This is the main housing of a suction pool cleaner's foot; 40,000 are needed a year. Sizes are from the foot's centre on the floor, x toward the hose. It covers a filter basket: a skirt of radius 68 with two side wings to radius 75.3, and a cone from radius 56 at z 21 to 23.5 at z 97. A PVC valve body joins it permanently and watertight at a mouth 52 wide and 91 high, in a plane through x 51, z 47 that leans back 29°. A retainer in that mouth needs a stop below and a catch above. The base plate closes against z 12. It swings on hooks about x 78, z 7.1, with 5.3 mm eyes and 3.4 mm necks, and should come off only when square to the foot. Its 30 mm clip rises at x −72 and hooks at z 35. A soft pad snaps over a rim of radius 84. Chlorinated water, sun, 0.3 bar suction.

The joint to a PVC valve body settles the material: PVC, solvent-cemented. A thin lip runs up to 12 mm into the valve body to give the cement area. It ends at x 46, so that the core draws straight down. Across the foot of the mouth there is no lip: only an end face about 3 mm wide is cemented there, and it needs an unbroken bead. I injection-mould the head with walls of about 2.5 mm and two gates on flats at the rim, because PVC flows stiffly.

The collar follows the basket's skirt at an inside radius of 72. Two raised bands, hollow inside, make room for the wings. Above, a cone and a hood lead from the basket to the slanted mouth. A sill at the foot of the mouth stops the retainer, and two nibs under the crown catch it.

The hinge is a pair of 5 mm trunnions with flats 3.6 mm apart. The 3.4 mm necks snap over the flats in one position only, square to the foot. Two side slides form them. At the back, a notch in the flange lets the clip up between two guides to a ledge 3 mm deep. The flange's lower edge is chamfered so that the pad's lip rides over it.

CAD program (CadQuery, mm):

```python
"""Head."""

import math
import cadquery as cq

LEAN, AXIS_Z = 25, 76  # the tubes' angle to the floor, and the height of their middle line over the foot's centre
WALL = 2.5
DRAFT = 1
PLAY = 0.25  # between moulded pieces that move
CORE_DRAFT = 0.6
FOOT_Z, FOOT_R, FLANGE_R, FLANGE_T, FLANGE_RISE, FLANGE_CHAMFER = 12, 77, 84, 2, 0.6, 1
COLLAR_R, COLLAR_TOP, COLLAR_CROWN, COLLAR_EDGE, COLLAR_TAPER = 74.5, 46, 1.3, 2, 0.5
BAND_PROUD, BAND_TOP, BAND_L, BAND_EDGE = 3.8, 37, 100, 1.2
CEILING_Z, SILL_X, SILL_Z, RIM_CHAMFER, HOOD_WALL = 43.8, 47, 52.2, 1.5, 2.7
CONE_R, CONE_Z, CONE_BLEND = 60, 43, 4
CROWN_X, CROWN_Z, CROWN_L, CROWN_W, CROWN_FULL = 0, 136, 37, 59, 2.7
MOUTH_X, MOUTH_Z, MOUTH_TILT = 51, 47, 29
HOOD_L, HOOD_H, HOOD_SINK, HOOD_TOP_W, HOOD_FOOT_W, HOOD_EDGE = 110, 84, 14, 84, 800, 12
NIB_Y, NIB_T, NIB_CATCH, NIB_RAMP = 8.5, 2, 1.8, 8  # catches for the retainer's ear
PIVOT_U, NOSE_R, SEAT_ANGLE, CHAMBER_W, CHAMBER_EDGE, CHAMBER_L = 124, 10, 22, 58, 4.5, 115
RECESS_R, RECESS_W, RECESS_TAPER, RECESS_EDGE = 7, 50.4, 0.75, 1
LAP, LAP_T = 12, 1.1  # the valve body is a moulding of its own, cemented on in the crease at the chamber's mouth
CLIP_W = 30
CHANNEL_X = -72
LEDGE_Z = 35
LEDGE_DEPTH = 3
GUIDE_X, NOTCH_W = -75.5, 39
HINGE_X, HINGE_Z, TRUNNION_D, TRUNNION_FLATS, LUG_W, LUG_T = 78, 7.1, 5, 3.6, 16, 5.6
HOOK_T = 6
PLATE_OFF = 90
VANE_Z = 4.5
FLAPPER_R = 81.8
RETAINER_PLAY = 0.15
END_PLAY = 1.9
EAR_ANGLE = 8
EAR_L = 25
EAR_W = 22
PAD_R = 102


def sin(angle):
    return math.sin(math.radians(angle))


def cos(angle):
    return math.cos(math.radians(angle))


def tan(angle):
    return math.tan(math.radians(angle))


TUBES = cq.Location((0, 0, AXIS_Z), (0, 1, 0), -LEAN)  # x runs along the tubes (u), z square to them, upward (v)
PIVOT = TUBES * cq.Location((PIVOT_U, 0, 0))
MOUTH = cq.Plane((MOUTH_X, 0, MOUTH_Z), (0, 1, 0), (cos(MOUTH_TILT), 0, sin(MOUTH_TILT)))
BAFFLE_R = FLAPPER_R + END_PLAY + WALL
BAFFLE_ANGLE = SEAT_ANGLE + math.degrees(math.asin((RECESS_R - RETAINER_PLAY) / BAFFLE_R))
EAR = cq.Plane((-BAFFLE_R * cos(BAFFLE_ANGLE), 0, BAFFLE_R * sin(BAFFLE_ANGLE)), (-cos(EAR_ANGLE), 0, sin(EAR_ANGLE)), (-sin(EAR_ANGLE), 0, -cos(EAR_ANGLE)))  # the upper face of the retainer's ear, as seen from the flapper's pivot
FLANGE_LOW, FLANGE_TOP = FOOT_Z + FLANGE_RISE, FOOT_Z + FLANGE_RISE + FLANGE_T


def outline(corners, plane=cq.Plane.XZ()):
    """A closed wire through corners (a, b) or (a, b, radius)."""
    points = [cq.Vector(corner[0], corner[1], 0) for corner in corners]
    face = cq.Face.makeFromWires(cq.Wire.makePolygon(points, close=True))
    for a, b, radius in (corner for corner in corners if len(corner) == 3):
        nearest = min(face.Vertices(), key=lambda vertex: (vertex.Center() - cq.Vector(a, b, 0)).Length)
        face = face.fillet2D(radius, [nearest])
    return cq.Workplane(plane).newObject([face.outerWire().moved(cq.Location(plane))]).toPending()


def turned(corners):
    """A round body: corners are (r, z) about Z."""
    return outline(corners).revolve(360, (0, 0, 0), (0, 1, 0))


def slab(corners, width):
    """A prism with its side in XZ, its width centred over y = 0."""
    return outline(corners, cq.Plane.XZ((0, width / 2, 0))).extrude(width)


def beyond(place):
    """The half of space above a location's floor."""
    size = 1000
    return cq.Solid.makeBox(2 * size, 2 * size, size, cq.Vector(-size, -size, 0)).moved(place)


def wedge(nose, angle, length, y=0.0):
    """A wedge's side, drawn at y: a round nose about the pivot, and two flanks that open toward -x."""
    tip, back = (nose * sin(angle), nose * cos(angle)), nose / cos(angle) + length * tan(angle)
    return (
        cq.Workplane("XZ", origin=(PIVOT_U, y, 0))
        .moveTo(-length, back)
        .lineTo(-length, -back)
        .lineTo(tip[0], -tip[1])
        .threePointArc((nose, 0), tip)
        .close()
    )


def oval(x, z, length, width, full):
    """A level section of the cone. full: 2 is an ellipse, more is squarer."""
    turns = range(0, 360, 15)
    points = [cq.Vector(x + length / 2 * math.copysign(abs(cos(a)) ** (2 / full), cos(a)), width / 2 * math.copysign(abs(sin(a)) ** (2 / full), sin(a)), z) for a in turns]
    return cq.Wire.assembleEdges([cq.Edge.makeSpline(points, periodic=True, parameters=list(range(len(points) + 1)))])


def long_edges(chamber):
    """The edges where a chamber's flat sides meet its roof, nose and floor."""
    sides = [face for face in chamber.faces().vals() if abs(face.normalAt().y) > 0.99]
    return [edge for face in sides for edge in sorted(face.Edges(), key=lambda edge: edge.Center().x)[1:]]


def chamber_outside():
    """The valve chamber from its mouth to its nose, along the tubes."""
    chamber = wedge(NOSE_R, SEAT_ANGLE, CHAMBER_L).extrude(CHAMBER_W / 2, taper=DRAFT).mirror("XZ", union=True)
    chamber = chamber.newObject(long_edges(chamber)).fillet(CHAMBER_EDGE)
    return chamber.intersect(beyond(TUBES.inverse * cq.Location(MOUTH)))


def chamber_inside(grow, start, end):
    """The flapper's room, grown on all sides, from start to end beyond the mouth. Roof and floor are the seats; the sides taper both upward and along the tubes."""
    slant = (90 - LEAN) / 2
    taper = cq.Plane((PIVOT_U, 0, 0), (cos(slant), 0, sin(slant)), (-sin(slant), 0, cos(slant)))
    reach, half = 2 * CHAMBER_L, RECESS_W / 2 + grow
    wider, mouth = reach * tan(RECESS_TAPER), TUBES.inverse * cq.Location(MOUTH)
    sides = (
        cq.Workplane(taper)
        .workplane(offset=-reach)
        .polyline([(-reach, -half - wider), (reach, wider - half), (reach, half - wider), (-reach, half + wider)])
        .close()
        .extrude(2 * reach)
    )
    chamber = wedge(RECESS_R + grow, SEAT_ANGLE, CHAMBER_L, CHAMBER_W).extrude(2 * CHAMBER_W).intersect(sides)
    chamber = chamber.newObject(long_edges(chamber)).fillet(RECESS_EDGE + grow)
    return chamber.intersect(beyond(mouth * cq.Location((0, 0, start)))).cut(beyond(mouth * cq.Location((0, 0, end))))


def lap(gap):
    """The room of the lip by which the head enters the valve body, along the tubes."""
    lower_end = TUBES.inverse * cq.Location((SILL_X - 1 + gap, 0, MOUTH_Z), (0, 1, 0), 90 - 2 * DRAFT)
    return chamber_inside(LAP_T + gap, 0, LAP + gap).cut(beyond(lower_end))


def dome(chamber, wall):
    """The hood and the cone that run from a chamber's mouth down to the collar, so far inside the skin."""
    top, foot, high = HOOD_TOP_W / 2 - 1.3 * wall, HOOD_FOOT_W / 2, HOOD_H - wall
    side = [(foot, -HOOD_SINK, CHAMBER_EDGE), (top, high - top * tan(DRAFT), HOOD_EDGE - wall)]
    far_end = [*side, (0, high), *((-y, *rest) for y, *rest in reversed(side)), (0, -HOOD_SINK - 1)]
    if wall:  # the seats are flat, and have no ridge
        far_end = [corner for corner in far_end if corner[0]]
    far_plane = cq.Plane(MOUTH.origin - MOUTH.zDir * (HOOD_L + wall / 2), MOUTH.xDir, MOUTH.zDir)
    near_end = min(chamber.val().moved(TUBES).Faces(), key=lambda face: face.Center().dot(MOUTH.zDir))
    hood = cq.Solid.makeLoft([outline(far_end, far_plane).val(), near_end.outerWire()], True)
    cone = cq.Solid.makeLoft([oval(0, CONE_Z, 2 * (CONE_R - wall), 2 * (CONE_R - wall), 2), oval(CROWN_X, CROWN_Z, CROWN_L - 2 * wall, CROWN_W - 2 * wall, CROWN_FULL)], True)
    body = cq.Workplane(obj=hood).intersect(cone)
    overhang = [face for face in body.faces().vals() if -0.95 < face.normalAt().z < -0.6]
    # the hood's floor is carried down into the collar
    return body.union(cq.Workplane().newObject([cq.Solid.extrudeLinear(face, cq.Vector(0, 0, -CHAMBER_EDGE - 2)) for face in overhang]))


def upright(low, high, length, width, x=0.0, taper=DRAFT):
    """A block that narrows upward, centred over (x, 0)."""
    block = cq.Workplane("XY", origin=(x, 0, low)).rect(length, width)
    if taper > 0:
        return block.extrude(high - low, taper=taper)
    wider = 2 * (high - low) * tan(-taper)
    return block.workplane(offset=high - low).rect(length + wider, width + wider).loft(ruled=True)


def head_room():
    """The room for the basket, open at the foot and toward the valve chamber."""
    inside, throat = COLLAR_R - WALL, chamber_inside(0, -HOOD_WALL / 2, LAP + 1)
    pocket_r = inside + BAND_PROUD
    pockets = turned([(0, FOOT_Z), (pocket_r, FOOT_Z), (pocket_r - 0.4, BAND_TOP - WALL), (0, BAND_TOP - WALL)])
    pockets = pockets.intersect(upright(FOOT_Z, BAND_TOP, BAND_L - 2 * WALL, 2 * FLANGE_R))

    room = turned([(0, FOOT_Z), (inside + RIM_CHAMFER, FOOT_Z), (inside, FOOT_Z + RIM_CHAMFER), (inside - COLLAR_TAPER, CEILING_Z, 1.2), (0, CEILING_Z)])
    flat, step = CHANNEL_X + WALL, LEDGE_Z - WALL
    behind_clip = [(flat, FOOT_Z), (flat + 0.3, step), (flat + LEDGE_DEPTH, step), (flat + LEDGE_DEPTH + 0.2, COLLAR_TOP), (-FLANGE_R, COLLAR_TOP), (-FLANGE_R, FOOT_Z)]
    room = room.cut(slab(behind_clip, NOTCH_W - 3))
    room = room.union(pockets).union(dome(throat, HOOD_WALL)).union(cq.Workplane(obj=throat.val().moved(TUBES)))

    # The sill stands proud of the lower seat, and takes the thrust of the retainer's foot
    room = room.cut(upright(CEILING_Z, SILL_Z, 2 * NOSE_R, 2 * CONE_R, SILL_X + NOSE_R, -DRAFT))

    # Two nibs under the crown, behind which the retainer's ear springs up
    tip_x, _, tip_z = (PIVOT * cq.Location(EAR) * cq.Location((EAR_L + PLAY, 0, 0))).toTuple()[0]
    low = tip_z - NIB_CATCH
    nib = [(tip_x, low), (tip_x + 0.3, CROWN_Z), (tip_x - NIB_RAMP, CROWN_Z), (tip_x - NIB_RAMP, low + NIB_RAMP / 2), (tip_x - 1, low)]
    for side in (-1, 1):
        blade = upright(low, CROWN_Z, CROWN_L, NIB_T, taper=-CORE_DRAFT).translate((0, side * NIB_Y, 0))
        room = room.cut(slab(nib, 2 * EAR_W).intersect(blade))
    return room


def at_cone_foot(edge):
    """Whether an edge is the crease between the cone and the collar's top, behind the middle."""
    middle = edge.positionAt(0.5)
    return middle.x < 0 and math.hypot(middle.x, middle.y) < CONE_R and COLLAR_TOP < middle.z < COLLAR_TOP + COLLAR_CROWN - 0.01


def head_skin():
    """The head's outside, as one solid: flange, collar with its two bands, cone and hood."""
    band_r = COLLAR_R + BAND_PROUD
    bands = turned([(CONE_R, FLANGE_TOP), (band_r, FLANGE_TOP), (band_r - 0.4, BAND_TOP, 1.5), (CONE_R, BAND_TOP + 1.5)])
    bands = bands.intersect(upright(FLANGE_TOP, COLLAR_TOP, BAND_L, 2 * FLANGE_R))
    ends = [edge for face in bands.faces().vals() if abs(face.normalAt().x) > 0.99 for edge in face.Edges()]
    bands = bands.newObject([edge for edge in ends if edge.Center().z > FLANGE_TOP + 1 and math.hypot(edge.Center().x, edge.Center().y) > CONE_R + 1]).fillet(BAND_EDGE)

    guides = upright(FOOT_Z, COLLAR_TOP, 2 * (CHANNEL_X + WALL - GUIDE_X), CLIP_W + 2 * (WALL + 0.5), CHANNEL_X + WALL, CORE_DRAFT)
    guides = guides.cut(beyond(cq.Location(cq.Plane((GUIDE_X, 0, LEDGE_Z + 1), (0, 1, 0), (-2, 0, 1)))))

    skin = turned([(0, FOOT_Z), (FOOT_R, FOOT_Z), (FLANGE_R - FLANGE_CHAMFER, FLANGE_LOW), (FLANGE_R, FLANGE_LOW + FLANGE_CHAMFER), (FLANGE_R, FLANGE_TOP),
                   (COLLAR_R, FLANGE_TOP + FLANGE_RISE), (COLLAR_R - COLLAR_TAPER, COLLAR_TOP, COLLAR_EDGE), (SILL_X, COLLAR_TOP + COLLAR_CROWN), (0, COLLAR_TOP + COLLAR_CROWN)])
    skin = skin.intersect(cq.Workplane("XY").box(2 * PAD_R, 2 * (FLANGE_R - FLANGE_CHAMFER + 0.4), 2 * CROWN_Z))  # two flats for the gates, under the pad's lip
    skin = skin.union(bands).union(dome(chamber_outside(), 0))
    skin = skin.newObject([edge for edge in skin.edges().vals() if at_cone_foot(edge)]).fillet(CONE_BLEND)
    skin = skin.union(cq.Workplane(obj=lap(0).val().moved(TUBES)))

    # The clip comes up through a notch in the flange, lies between two guides and catches on a ledge
    notch_top = FLANGE_TOP + FLANGE_RISE + 0.1
    skin = skin.cut(cq.Workplane("XY", origin=(CHANNEL_X - FLANGE_R / 2, 0, notch_top - FOOT_Z / 2)).box(FLANGE_R, NOTCH_W, FOOT_Z))
    skin = skin.union(guides)
    for low, floor in ((FOOT_Z - 1, CHANNEL_X), (LEDGE_Z, CHANNEL_X + LEDGE_DEPTH)):
        wide = CLIP_W + 2 * PLAY + 2 * (low - FOOT_Z + 1) * tan(CORE_DRAFT)
        skin = skin.cut(upright(low, MOUTH_Z + 1, 2 * NOSE_R, wide, floor - NOSE_R, -CORE_DRAFT))

    # Lug and flatted trunnions for the base plate; the lug ends level with the plate's vanes, well above the pad's rim
    narrower = 2 * (FLANGE_LOW - VANE_Z) * tan(DRAFT)
    skin = skin.union(upright(VANE_Z, FLANGE_LOW, LUG_T - narrower, LUG_W - narrower, HINGE_X, -DRAFT))
    reach = LUG_W / 2 + PLAY + HOOK_T
    trunnion = cq.Sketch().circle(TRUNNION_D / 2).rect(TRUNNION_FLATS, TRUNNION_D + 1, angle=PLATE_OFF, mode="i")
    return skin.union(cq.Workplane("XZ", origin=(HINGE_X, reach, HINGE_Z)).placeSketch(trunnion).extrude(2 * reach))


result = head_skin().cut(head_room())
```
